The outer end of a sprayer wing is closed by a hanging rubber curtain. This part is the horizontal member that carries it and closes the wing's lower frame.

- It joins two 31.75 mm square tubes at right angles, with flush corners. Their axes are 1,845.2 mm apart.
- Datum: the middle of its length, on its axis. A strut is welded on top there.
- The curtain (3 mm) and a steel strip (3 mm) are screwed to its outer face with five M6 screws at 0, ±400 and ±800 mm, 4 mm below the axis.
- The curtain with its fittings weighs about 5 kg; bumps reach 3 g.
- The owner replaces curtains, so the threads must survive repeated use.
- 500 a year, outdoors.

I continue the neighbours' section, a 31.75 mm square tube with a 3 mm wall, so the corners can be mitred at 45° and closed by the weld. Along its outer face the tube is 1,877 mm long. Sawn S235 is enough: the curtain's 150 N at 3 g, held at both ends and in the middle, stresses it by only a few MPa.

Three millimetres is too thin for a lasting M6 thread. The outer face therefore has five 9 mm holes, countersunk to 12 mm, for steel rivet nuts. The countersink lets the nuts sit flush, so the rubber lies flat. They are set after coating, which keeps paint out of the threads.

The holes lie 4 mm below the axis. The countersinks still end 1.4 mm inside the flat of the face, before the tube's corner radius begins.

The part in CadQuery (millimetres):

```python
"""Low end tube."""

import cadquery as cq

GA16 = 1.52
TUBE_32 = (31.75, 31.75, 3)
NUT_HOLE = 9
NUT_SINK = 12
DEPTH = 1880
MIDDLE = DEPTH / 2
LOW_Z = 470  # height of this tube's axis above the ground
LOW_Y = GA16 + TUBE_32[0] / 2
END_STRIP_Z, END_STRIP_SCREWS = LOW_Z - 4, (-800, -400, 0, 400, 800)

w, h, wall = TUBE_32
tube = (
    cq.Workplane("XY")
    .box(w, DEPTH, h)
    .edges("|Y")
    .fillet(1.5 * wall)
    .faces("<Y or >Y")
    .shell(-wall)
)

# Mitred ends
mitre_y = MIDDLE - LOW_Y
mitred = (
    cq.Workplane("XY")
    .polyline([(w, mitre_y + w), (-w, mitre_y - w), (-w, w - mitre_y), (w, -mitre_y - w)])
    .close()
    .extrude(h, both=True)
)
tube = tube.intersect(mitred)

# Countersunk holes for rivet nuts
tube = (
    tube.copyWorkplane(cq.Workplane("YZ", origin=(w / 2, 0, END_STRIP_Z - LOW_Z)))
    .pushPoints([(y, 0) for y in END_STRIP_SCREWS])
    .cskHole(NUT_HOLE, NUT_SINK, 90, depth=wall + 1)
)

result = tube
```
